The tip press of our pipetting machine needs a link that reaches down from its driven block and lifts two prongs from below.

Take x = 0 as the centre line and z = 0 as the lifting level at rest. The prongs are 3.6 mm wide, at x = ±27, and end in the plane of the block's front face. That face is 84 mm wide and runs from z = 269 to 317. Behind the block, the carriage offers four M3 threads on a 25 mm square centred at z = 286.

The link moves up 34 mm with the block. The prongs load it downward with 384 N each.

Measured forward from the plane of the block's face, a fixed panel leaves 8.5 mm up to z = 166, the edge of a lamp board leaves 7 mm from z = 173 to 174.5, and a fixed plate leaves 10 mm from z = 177.5 up. A sensor looks down on the left lifting surface at x = -27, 1.5 mm in front of that face, and its body starts at x = -22. Below the lifting level, 30 mm is free. Indoor use, 400 a year.

The load pulls straight down, so a flat strap in tension does the job. I cut it by laser from 6 mm 6061-T6, drill it in a jig and anodise it black. Six millimetres leaves 2.5 mm to the panel and 1 mm to the lamp board.

The strap is 40 mm wide, which passes the sensor by 2 mm. At the screw holes, 768 / ((40 − 6.8) × 6) = 3.9 MPa.

At the bottom it widens to 68 mm, which makes a 14 mm shoulder under each prong. The shoulders are 20.5 mm deep. At their root, 384 × 7 / 420 = 6.4 MPa, so they stay level under load.

Four long M3 screws pass through strap and block into the carriage, so one set of screws holds both. Their cap heads are 3 mm high and pass the fixed plate by 1 mm. The left shoulder lies open to the sensor until a prong covers it.

The model, in FreeCAD:

```python
"""Loader yoke. Hangs from the driven block; its shoulders lift the two prongs.

The lifting level, z = 0 in the brief, is z = 155.5 here. The block's front face is y = 10, and front is -y.
"""

import FreeCAD as App
import Part
from FreeCAD import Vector
import math

FRONT = Vector(0, -1, 0)
SIDES = (-1, 1)
CLEARANCE = {3: 3.4, 4: 4.5, 5: 5.5}
RIM_Z = 177
SPINE_Y = 52
BRIDGE_Z = 507
GUIDE_H = 16
CARRIAGE_Y = SPINE_Y - GUIDE_H
LOADER = 34
DRIVE_RAIL = 96
SHOULDER_Z = RIM_Z - 21.5  # of the loader yoke, at rest
OVERRUN = 0.5


def carriage_holes(z):
    return [Vector(a * 12.5, CARRIAGE_Y, z + b * 12.5) for a in SIDES for b in SIDES]


DRIVE_Z = BRIDGE_Z - OVERRUN - DRIVE_RAIL / 2
CARRIAGE_Z = DRIVE_Z + LOADER / 2 - LOADER


def clear(shape, places, d, grip):
    """Clearance holes through the grip."""
    return shape.cut([Part.makeCylinder(CLEARANCE[d] / 2, grip, p, FRONT) for p in places])


def outline(y, *corners):
    """A face at y with square corners; the third number rounds that corner."""
    points = [Vector(u, y, v) for u, v, r in corners]
    arcs = []
    for i, (u, v, r) in enumerate(corners):
        p = points[i]
        back = (points[i - 1] - p).normalize()
        ahead = (points[(i + 1) % len(points)] - p).normalize()
        middle = p + (back + ahead) * (r * (1 - math.sqrt(0.5)))
        arcs.append((p + back * r, middle, p + ahead * r))
    edges = []
    for i, arc in enumerate(arcs):
        edges.append(Part.makeLine(arcs[i - 1][2], arc[0]))
        edges.append(Part.Arc(*arc).toShape())
    return Part.Face(Part.Wire(edges))


def symmetric(y, *corners):
    """The same from its right half."""
    return outline(y, *corners, *[(-u, v, r) for u, v, r in reversed(corners)])


profile = symmetric(10, (34, 135, 3), (34, SHOULDER_Z, 1), (20, SHOULDER_Z, 3), (20, 464, 3))
yoke = profile.extrude(FRONT * 6)
yoke = clear(yoke, carriage_holes(CARRIAGE_Z), 3, CARRIAGE_Y)

result = yoke
Part.show(result)
```
